- Job: enclose a servo motor's encoder, watertight, and carry its connector. The inside runs at about 100 °C and has to lose heat.
- Datum: this part's joint face and the motor's axis, positive rearward.
- Bracket in front: spigot 79.94, standing 2.5 into the cover; M4 threads at (44.5, -28) and quarter turns; a tab 40 wide closes the front up to 64.7 above the axis. A gasket lies between. The bracket's own M4 screws, at (44.5, 28) and quarter turns, have heads 7 across that reach 1 past the datum; the cover has to clear them.
- Inside: fixed ears to radius 36.5 within the first 5.2; a 54 mm board; a turning shaft end that reaches 34.5.
- Connector on top, centred at 19: base 38 square on a gasket, body 28.6 across below it, M3 screws on a 29.36 square. Five wires need room to fold.
- Sides and underside stay within a 100 mm square.
- Yearly need: 6,000.

A finned cup with a pedestal on top suits an A380 die casting. It leans 1 degree outside and 1.7 inside, and the core comes out through the open front.

The cup is 42.7 mm in radius at the joint and 39.4 inside, which clears the encoder's ears. The room is 36 deep, so the shaft end has 1.5 to spare before a 4 mm end wall. Five fins a side, and five below, add surface inside the square.

The pedestal's room stops 56 above the axis at the screws and rises to 61 only between them. That leaves 8.7 of metal for M3 threads 5.5 deep, which end blind and can't leak. The joint face and pedestal top are milled flat for their gaskets. An 80 mm bore, 3.5 deep, centres the cover on its spigot.

The model, in CadQuery:

```python
"""Encoder cover."""

import math
import cadquery as cq

STOCK = 0.5  # on cast faces that are machined
LONG_DRAFT, LONG_CORE_DRAFT = 1, 1.7  # draft in degrees, outside and on the core, for a casting over 30 deep
BREAK = 0.3  # broken edges
PITCH = {2.5: 0.45, 3: 0.5, 4: 0.7, 8: 1.25}
TAP_DRILL = {2.5: 2.05, 3: 2.5, 4: 3.3, 8: 6.8}
CLEARANCE = {2.5: 2.9, 3: 3.4, 4: 4.5}
DRILL_POINT = 0.3  # length of a 118 degree point, in diameters
FLANGE_W = 100
HOUSING_SCREW = (44.5, 28)  # one a side, as a pinwheel
EAR_REACH, EAR_SHORT, EAR_R = 33.5, 21, 3  # the pads on each side of flange, bracket and cover
FRAME_D = 97
GASKET_GAP = 0.8
COVER_AT, COVER_L, COVER_FLANGE_T = 158, 40, 6
COVER_SPIGOT_D = 80
FLEXURE_AT = 160.5
CUP_R, CUP_INSIDE_R, CUP_END_WALL = 42.7, 39.4, 3
FIN_COUNT, FIN_PITCH, FIN_W, FIN_TIP = 5, 8.8, 4, 49.3
BEAD_ANGLES, BEAD_R = (32.5, 41, 49.5), 2
PEDESTAL_W, PEDESTAL_R = 40, 3
PEDESTAL_ROOM, PEDESTAL_ROOF = (33, 56), (22.6, 61)
SIGNAL = dict(at=177, top=87, holes=29.36, rear=28.6)
SHELL_H = 19
SHELL_BASE_T = 2.5
SHELL_PLAY = 0.2
PEDESTAL_TOP = SIGNAL["top"] - SHELL_H - SHELL_BASE_T - GASKET_GAP
PEDESTAL_THREAD = 5.5


def tan(degrees):
    return math.tan(math.radians(degrees))


def polar(r, degrees):
    return r * math.cos(math.radians(degrees)), r * math.sin(math.radians(degrees))


def pinwheel(x, y):
    return [(x, y), (-y, x), (-x, -y), (y, -x)]


def square(side):
    return pinwheel(side / 2, side / 2)


COVER_HOLES = pinwheel(HOUSING_SCREW[0], -HOUSING_SCREW[1])


def round_piece(points):
    """A round piece about Z, from its half section through points (radius, z)."""
    return cq.Workplane("XZ").polyline(points).close().revolve(360, (0, 0), (0, 1))


def corners(face, test):
    """The sharp corners of a face that pass a test on their place."""
    sharp = []
    for vertex in face.Vertices():
        place = vertex.Center()
        ways = [e.tangentAt(k) for e in face.Edges() for k in (0, 1) if (e.positionAt(k) - place).Length < 1e-4]
        if test(place) and abs(ways[0].dot(ways[-1])) < 0.999:
            sharp.append(vertex)
    return sharp


def rounded_outline(plate, test, radius):
    """The outline of a plate's upper face, with the corners that pass the test rounded."""
    face = cq.Face.makeFromWires(plate.faces(">Z").val().outerWire())
    return face.fillet2D(radius, corners(face, test)).outerWire()


def drafted(wire, height, draft):
    return cq.Workplane("XY").add(wire).toPending().extrude(height, taper=draft)


def drill_depth(size, thread):
    """Depth of the full diameter under a blind thread."""
    return thread + 1.6 * PITCH[size]


def blind_thread(size, thread):
    """The room of a countersunk, blind tapped hole, from z = 0 down."""
    drill, deep = TAP_DRILL[size], drill_depth(size, thread)
    return round_piece([(0, 0), (size / 2 + BREAK, 0), (size / 2, -BREAK), (size / 2, -thread), (drill / 2, -thread), (drill / 2, -deep), (0, -deep - DRILL_POINT * drill)])


def rounded_plate(width, height, radius):
    """A plate 1 thick, its upper face at z = 0."""
    sketch = cq.Sketch().rect(width, height).vertices().fillet(radius)
    return cq.Workplane("XY").placeSketch(sketch).extrude(-1)


def eared_outline(short, tab):
    """The frame's circle with a pad on each side, from -EAR_REACH to short, and a tab up to the pedestal's top."""
    plate = cq.Workplane("XY").circle(FRAME_D / 2).extrude(-1)
    pad = rounded_plate(FLANGE_W / 2, short + EAR_REACH, EAR_R).translate((FLANGE_W / 4, (short - EAR_REACH) / 2, 0))
    for angle in (0, 90, 180, 270):
        plate = plate.union(pad.rotate((0, 0, 0), (0, 0, 1), angle))
    plate = plate.union(rounded_plate(PEDESTAL_W, tab, 1.2).translate((0, tab / 2, 0)))
    return rounded_outline(plate.translate((0, 0, -STOCK)), lambda p: math.hypot(p.x, p.y) < FRAME_D / 2 + 0.01, 1)


COVER_BORE_L = FLEXURE_AT - COVER_AT + 1
SIGNAL_BORE_L = 9.5
PEDESTAL_CAST = PEDESTAL_TOP + 1.1


def cover_room(radius):
    """What the cover's walls enclose, at its open end."""
    plate = cq.Workplane("XY", origin=(0, 0, -STOCK)).circle(radius).extrude(-1)
    for width, height in (PEDESTAL_ROOM, PEDESTAL_ROOF):
        plate = plate.union(cq.Workplane("XY", origin=(0, height / 2, -STOCK)).rect(width, height).extrude(-1))
    return rounded_outline(plate, lambda p: p.y > 1, 2)


def cup_outline(z):
    """The finned cup, z behind its joint face."""
    lean = (z + STOCK) * tan(LONG_DRAFT)
    beads = [polar(CUP_R - 0.2, side + way * a) for side in (0, 180) for way in (1, -1) for a in BEAD_ANGLES]
    fins_below = (
        cq.Workplane("XY", origin=(0, -FIN_TIP / 2, z))
        .rarray(FIN_PITCH, 1, FIN_COUNT, 1)
        .slot2D(FIN_TIP - 2 * lean, FIN_W - 2 * lean, 90)
        .extrude(-1)
    )
    cup = (
        cq.Workplane("XY", origin=(0, 0, z))
        .circle(CUP_R - lean)
        .extrude(-1)
        .rarray(1, FIN_PITCH, 1, FIN_COUNT)
        .slot2D(2 * (FIN_TIP - lean), FIN_W - 2 * lean)
        .extrude(-1)
        .pushPoints(beads)
        .circle(BEAD_R - lean)
        .extrude(-1)
        .union(fins_below)
    )
    return rounded_outline(cup, lambda p: True, 0.5 + lean / 2)


def encoder_cover_casting():
    cup = cq.Workplane(obj=cq.Solid.makeLoft([cup_outline(-STOCK), cup_outline(COVER_L)], True))
    flange = drafted(eared_outline(EAR_SHORT, PEDESTAL_CAST), COVER_FLANGE_T + STOCK, LONG_DRAFT)
    pedestal = (
        cq.Workplane("XY", origin=(0, PEDESTAL_CAST / 2, -STOCK))
        .rect(PEDESTAL_W, PEDESTAL_CAST)
        .extrude(COVER_L + STOCK - 1, taper=LONG_DRAFT)
        .faces(">Z")
        .edges("|Y")
        .fillet(PEDESTAL_R)
    )
    room = (
        drafted(cover_room(CUP_INSIDE_R), COVER_L - CUP_END_WALL - 1 + STOCK, LONG_CORE_DRAFT)
        .faces(">Z")
        .edges()
        .fillet(0.6)
    )
    return cup.union(flange).union(pedestal).cut(room)


top = cq.Plane(origin=(0, PEDESTAL_TOP, SIGNAL["at"] - COVER_AT), xDir=(0, 0, 1), normal=(0, 1, 0))

# the joint face and the pedestal's top are machined
machined = cq.Workplane("XY").box(200, 200, 100, centered=(True, False, False)).translate((0, PEDESTAL_TOP - 200, 0))
spigot_bore = round_piece([(0, 0), (COVER_SPIGOT_D / 2 + BREAK, 0), (COVER_SPIGOT_D / 2, BREAK), (COVER_SPIGOT_D / 2, COVER_BORE_L), (0, COVER_BORE_L)])
screw_holes = cq.Workplane("XY").pushPoints(COVER_HOLES).circle(CLEARANCE[4] / 2).extrude(COVER_FLANGE_T + 1)
signal_bore = cq.Workplane(top).circle((SIGNAL["rear"] + SHELL_PLAY) / 2).extrude(-SIGNAL_BORE_L)
thread = blind_thread(3, PEDESTAL_THREAD).val()
threads = cq.Workplane(top).pushPoints(square(SIGNAL["holes"])).eachpoint(lambda loc: thread.moved(loc), True)

cover = (
    encoder_cover_casting()
    .intersect(machined)
    .cut(spigot_bore)
    .cut(screw_holes)
    .cut(signal_bore)
    .cut(threads)
)

result = cover
```
